A raised V on top of a robot's sheet cover. It stiffens the cover and frames a dark window. y runs along the cover from the robot's end, x from the centre line.

- Cover: 3 mm aluminium, ending at y 1,365, where it is 448 mm wide.
- Inside the V: a 3 mm window panel over radio slots at x −55 to 15, y 896 to 944. No metal may cover them.
- Outside the tip: a lamp lens over light slots at x ±92 to ±106, y 370 to 450. Keep these free.
- Cars pass close above, so it may stand up to 4 mm proud.
- A person may step on the cover, 900 N.
- Seen by customers; no screw heads on top.
- Rain and sun. Needed: 20 a year.

Flat 5052 sheet suits a shape that is all outline, and it matches the cover, so the two don't corrode each other. The rib is 3 mm thick, level with the window panel, so no edge stands up between them to catch a foot.

It is laser-cut in one piece, 1,060 mm long. The flanks are bands 36 mm wide that open at 5° to 337 mm at the cover's end. At y 450 the outer edge is at x 89, just inside the light slots. The radio slots lie well within the V. The tip is rounded, 65 mm outside and 29 mm inside.

Eight M3 threads go through the band and take screws from under the cover, so no head shows. Three millimetres gives six turns. Where it is screwed down, the rib doubles the metal under a foot. It is powder coated after tapping, with the threads plugged, since the coat would choke an M3 thread.

The part in OpenSCAD (millimetres):

```openscad
// V rib. The pale V; it stiffens the cover and frames the window.

$fn = 96;

REAR_AXLE = 1590;
RIB_TIP = 305;
RIB_TIP_X = 76;
RIB_FLANK = 5;
RIB_W = 36;
RIB_R = 65;
RIB_T = 3;
RIB_SCREW_Y = [400 : 310 : 1330];
RIB_SCREW_D = 3;
FRAME_X = 225;
COVER_END = REAR_AXLE - FRAME_X;
ARC_STEPS = 48;
eps = 0.1;

function rib_x(y) = RIB_TIP_X + (y - RIB_TIP) * tan(RIB_FLANK);

// The right half of an outline, completed by its left half.
function mirrored(points) = concat(
    points,
    [for (i = [len(points) - 1 : -1 : 0]) [-points[i][0], points[i][1]]]
);

// The arc between the V's flat tip and its right flank.
function tip_arc(x, y, r) =
    let (cx = x - r * (1 - sin(RIB_FLANK)) / cos(RIB_FLANK), cy = y + r)
    [for (i = [0 : ARC_STEPS])
        let (a = -90 + i * (90 - RIB_FLANK) / ARC_STEPS)
        [cx + r * cos(a), cy + r * sin(a)]];

RIB_SCREWS = [for (s = [1, -1], y = RIB_SCREW_Y) [s * (rib_x(y) - RIB_W / 2 - 5), y]];

// The V's outline, that far inside the rib's outer edge.
module vee(inside, radius, end = COVER_END) {
    tip = RIB_TIP + inside * 1.25;
    polygon(mirrored(concat(
        tip_arc(rib_x(tip) - inside, tip, radius),
        [[rib_x(end) - inside, end]]
    )));
}

difference() {
    linear_extrude(height = RIB_T)
        difference() {
            vee(0, RIB_R);
            vee(RIB_W, RIB_R - RIB_W, COVER_END + 1);
        }

    // Tapped holes
    for (p = RIB_SCREWS)
        translate([p[0], p[1], -eps])
            cylinder(d = RIB_SCREW_D, h = RIB_T + 2 * eps);
}
```
